Housing that collects the air from a small suction fan and holds its motor. The fan's axis is level. Distances along it are from the motor's face, positive toward the air inlet.

- Impeller: 42 mm across, from 4.8 to 15.4 mm, 15,000 rpm, anticlockwise seen from the inlet.
- Flow about 4 litres a second, to leave level to the right, seen from the inlet, below the axis.
- A separate flat cover with the inlet closes the housing at 16 mm; three 2.2 mm screws.
- Motor: 27.7 mm across, behind 0, with a 10 mm boss 1.6 mm high and two M2.5 threads 8 mm above and below the axis.
- Room: floor 27.8 mm below the axis, ceiling 24.8 mm above, a rib at -9.2 mm.
- Filtered, warm air. The fan must keep its pressure.
- 100,000 a year.

A radial fan needs a channel that grows toward the outlet, but the floor lies only 6.8 mm below the impeller. I therefore let the channel grow backward too, round the motor's nose. ABS, moulded and parted at the rim where the cover closes it, gives this in one piece with 1.6 mm walls.

Two arcs form the spiral. The gap round the impeller is 1.2 mm at the tongue and 5 mm at the bottom. The channel is 23.2 mm deep, from -7.2 to 16 mm, so the 16 mm high outlet has 371 mm². At 4 litres a second the air leaves at 11 m/s.

A cup 28.1 mm in bore takes the motor's nose. Its 2 mm floor has holes for the boss and the two screws. A rib carries the tongue on down to this cup; without it, air would slip round behind the impeller and circulate again.

Three bosses in the wall take the cover's screws. The outlet ends in a leaning face, on which the mould's halves shut.

The part in CadQuery (millimetres):

```python
"""Scroll. z runs along the fan's level axis, from the motor's face toward the inlet; y points up."""

import math
import cadquery as cq

ORIGIN = [(0, 0)]
THIN = 1.8
RIB_DRAFT = 0.6
COVE = 0.9
SHUT_DRAFT = 3.2  # at edges where the two halves of a mould shut on each other
SMALL_PILOT = 1.7
SMALL_BOSS = 4.4
CASE_FLOOR = 2
VOLUTE_TOP, VOLUTE_R, SNOUT_X, SNOUT_H = 22.8, (22.4, 24.4), 30, 16  # a spiral of two arcs: the gap round the impeller grows from 1.2 at the tongue to 5
SCROLL_DEPTH, SCROLL_BACK, SCROLL_WALL = 16, -9, 1.6  # the channel reaches back round the motor's nose: 80 mm2 at the top, 160 at the bottom, 370 in the snout
SCROLL_SCREW_PLACES = ((25.8, 15), (27.1, 160), (28.8, 228))
FAN_MOTOR_D = 27.7
FAN_SCREWS = [(0, 8), (0, -8)]


def polar(r, angle, centre=(0, 0)):
    return centre[0] + r * math.cos(math.radians(angle)), centre[1] + r * math.sin(math.radians(angle))


def lean(height, draft=RIB_DRAFT):
    return abs(height) * math.tan(math.radians(draft))


def pegs(places, root, tip, d, draft=RIB_DRAFT):
    """Drafted bosses, d across at the tip; cut, they are cored holes."""
    radii = (d / 2 + lean(tip - root, draft), d / 2)
    cone = cq.Solid.makeCone(*(radii if tip > root else radii[::-1]), abs(tip - root))
    return (
        cq.Workplane("XY", origin=(0, 0, min(root, tip)))
        .pushPoints(places)
        .eachpoint(lambda loc: cone.moved(loc), True)
    )


def pilots(places, floor, mouth, d):
    """Cored holes for tapping screws, d across at the mouth."""
    return pegs(places, mouth, floor, d - 2 * lean(mouth - floor, 0.8), 0.8)


SCROLL_SCREWS = [polar(*place) for place in SCROLL_SCREW_PLACES]


def volute(grow, snout, back):
    """The spiral and its snout, narrowing by the draft from the open side to the back."""
    small, large = VOLUTE_R
    first, top, bottom = (0, VOLUTE_TOP - small), (0, VOLUTE_TOP + grow), VOLUTE_TOP - 2 * large - grow
    roof = bottom + SNOUT_H + 2 * grow
    tongue = (math.sqrt((small + grow) ** 2 - (roof - first[1]) ** 2), roof)
    return (
        cq.Workplane("XY")
        .moveTo(*tongue)
        .threePointArc(polar(small + grow, 30, first), top)
        .threePointArc((-large - grow, VOLUTE_TOP - large), (0, bottom))
        .lineTo(snout, bottom)
        .lineTo(snout, roof)
        .close()
        .extrude(SCROLL_DEPTH - back, taper=RIB_DRAFT)
        .mirror("XY")
        .translate((0, 0, SCROLL_DEPTH))
    )


def snout_end():
    """The snout ends in a leaning face, on which the mould's halves shut."""
    return (
        cq.Workplane("XZ")
        .polyline([
            (SNOUT_X + lean(4, SHUT_DRAFT), SCROLL_DEPTH + 4),
            (SNOUT_X - lean(30, SHUT_DRAFT), SCROLL_DEPTH - 30),
            (SNOUT_X + 10, SCROLL_DEPTH - 30),
            (SNOUT_X + 10, SCROLL_DEPTH + 4),
        ])
        .close()
        .extrude(40, both=True)
    )


def scroll_room():
    return volute(0, SNOUT_X + 4, SCROLL_BACK + THIN).faces("<Z").edges().fillet(COVE)


scroll = (
    volute(SCROLL_WALL, SNOUT_X + 2, SCROLL_BACK)
    .union(pegs(SCROLL_SCREWS, SCROLL_DEPTH, 6, SMALL_BOSS + 0.4))
    .cut(scroll_room())
    .cut(snout_end())
)

# the cup that takes the motor's nose
scroll = (
    scroll.union(pegs(ORIGIN, SCROLL_BACK, CASE_FLOOR, FAN_MOTOR_D + 0.4 + 2 * SCROLL_WALL))
    .edges(cq.selectors.NearestToPointSelector((0, 0, SCROLL_BACK + THIN)))
    .fillet(COVE)
)

# carries the tongue on to the cup
rib_x0, rib_x1 = FAN_MOTOR_D / 2 + 1, VOLUTE_R[0] + 0.4
rib_height = CASE_FLOOR - (SCROLL_BACK + 1)
rib = (
    cq.Workplane("XY", origin=(0, 0, SCROLL_BACK + 1))
    .center((rib_x0 + rib_x1) / 2, 0)
    .rect(rib_x1 - rib_x0 + 2 * lean(rib_height), 1.4 + 2 * lean(rib_height))
    .extrude(rib_height, taper=RIB_DRAFT)
    .rotate((0, 0, 0), (0, 0, 1), -15)
)

scroll = (
    scroll.union(rib)
    .cut(pegs(ORIGIN, SCROLL_BACK, 0, FAN_MOTOR_D + 0.4))
    .edges(cq.selectors.NearestToPointSelector((0, 0, 0)))
    .fillet(COVE)
)

scroll = (
    scroll.cut(pilots(SCROLL_SCREWS, 7.5, SCROLL_DEPTH, SMALL_PILOT))
    .cut(cq.Workplane("XY").circle(10.1 / 2).extrude(CASE_FLOOR))
    .cut(cq.Workplane("XY").pushPoints(FAN_SCREWS).circle(2.7 / 2).extrude(CASE_FLOOR))
)

result = scroll
```
